Please design the stop at the closed end of a pallet bay on the floor. Take the floor at the middle of the bay, in the plane where the pallet stops, as datum.

Two steel guides run along the bay, with their inner faces 420 mm to each side. They are 52 mm high and end 98 mm behind the datum. Each has two 9 mm holes, 50 and 80 mm behind it and 30 mm up. Both guides are anchored to the floor, each through five 11 mm holes. Only your part links the outer guide to the inner one, so you set the bay's 840 mm width.

A hand truck pushes an empty Euro pallet in with up to 500 N, which may land on one outer foot, 350 mm from the middle and up to 20 mm off line. A pallet sensor, M18 x 1 and 45 mm long, sits at the middle, 26 mm up; no pallet may touch it. Dry hall, knocks and scrapes. We need 100 a year.

One strip of 5 mm S235 does the whole job: laser cut, bent twice and powder coated, with the thread masked. It is 52 mm high, like the guides.

Its two ears fold back along the guides to their ends, 98 mm behind the face. Their outsides are 840 mm apart, which sets the bay's width. Two M8 bolts in each ear, 30 mm apart, keep the stop from tipping about a single bolt.

The worst push is on an outer foot that has drifted inward, 90 mm from the corner. With the corners taken as hinged, the bending moment is 500 × 90 × 750/840 = 40,200 N mm. On 52 × 5²/6 = 217 mm³ that gives 185 MPa, under the steel's 235.

The sensor screws straight into a tapped M18 x 1 hole, five turns deep, so it needs no bracket. It is set with its face just behind the stop's.

The part in CadQuery (millimetres):

```python
"""Back stop."""

import cadquery as cq

CLEAR = {8: 9}

BAY_W = 840
STOP_X = -562
GUIDE = dict(t=5, high=52, rear=-660, bolts=(-642, -612), bolt_z=30)

t, high = GUIDE["t"], GUIDE["high"]
ear_top = STOP_X - GUIDE["rear"]

# x across the bay, y up; two ears fold back along the guides.
inside = (
    cq.Workplane("XY", origin=(0, high / 2, t))
    .box(BAY_W - 2 * t, high, ear_top, centered=(True, True, False))
    .edges("|Y and <Z")
    .fillet(t)
)
sheet = (
    cq.Workplane("XY", origin=(0, high / 2, 0))
    .box(BAY_W, high, ear_top, centered=(True, True, False))
    .edges("|Y and <Z")
    .fillet(2 * t)
    .cut(inside)
    .edges("|X and >Z")
    .fillet(5)
)

bolt_holes = (
    cq.Workplane("YZ")
    .pushPoints([(GUIDE["bolt_z"], STOP_X - x) for x in GUIDE["bolts"]])
    .circle(CLEAR[8] / 2)
    .extrude(BAY_W / 2 + 1, both=True)
)
tap_fine = cq.Workplane("XY", origin=(0, high / 2, 0)).circle(18 / 2).extrude(t)

result = sheet.cut(bolt_holes).cut(tap_fine)
```
